On a dial vacuum gauge, the pointer must come to rest against a fixed stop whenever the line is vented; the stop is fixed in a 1.6 mm hole in the aluminium dial, 0.8 mm thick, 32.2 mm from the pointer's axis, and the pointer's edge must halt 1.1 mm from the hole's centre. Measured from the dial's face, the pointer runs between 2.4 and 2.8 mm, can move 0.2 mm up or down, and the window lies at 5.5 mm. The pointer swings back 265° in about 0.3 s, several times an hour, then leans on the stop with a torque of 0.017 N·mm; 30,000 a year.

The resting place gives the diameter: 2.2 mm puts the pin's side 1.1 mm from the hole's centre.

The pointer arrives at about 4.6 rad / 0.3 s × 32.2 mm = 0.5 m/s and is light, then leans on the pin with 0.017 / 32.2 = 0.0005 N. Strength is no concern, but the pointer must not jump over. The pin is therefore 4.2 mm high, 1.4 mm above the pointer, and its straight side still reaches 1 mm above it, below the 0.4 mm rounded top. That leaves 1.3 mm to the window.

A 1.5 mm tenon passes through the dial and is upset behind it to nearly 2.2 mm. In front, the pin's shoulder bears 0.3 mm wide round the hole and keeps it upright.

I cold-head it from brass wire, which forms pin and tenon together and rivets without cracking. Turning would cut the tenon out of thicker bar.

The part in OpenSCAD (millimetres):

```openscad
// Stop pin.

$fn = 96;

EDGE_BREAK = 0.4;
UPSET = 1.45;
UPSET_H = 0.6;
DIAL_T = 0.8;
STOP_D = 2.2;
STOP_H = 4.2;
STOP_TENON = 1.5;

eps = 0.01;

// A length of one diameter along z.
module round_step(d, z0, z1) {
    translate([0, 0, min(z0, z1)])
        cylinder(d = d, h = abs(z1 - z0));
}

// A round piece from z = 0 up, its upper rim rounded by r.
module rounded_step(d, h, r) {
    rotate_extrude()
        hull() {
            square([d / 2, h - r]);
            square([d / 2 - r, h]);
            translate([d / 2 - r, h - r])
                circle(r);
        }
}

// A tenon below z = 0, upset behind a sheet as thick as grip.
module riveted_tenon(d, grip) {
    round_step(d, eps, -grip - eps);
    round_step(UPSET * d, -grip, -grip - UPSET_H);
}

union() {
    rounded_step(STOP_D, STOP_H, EDGE_BREAK);
    riveted_tenon(STOP_TENON, DIAL_T);
}
```
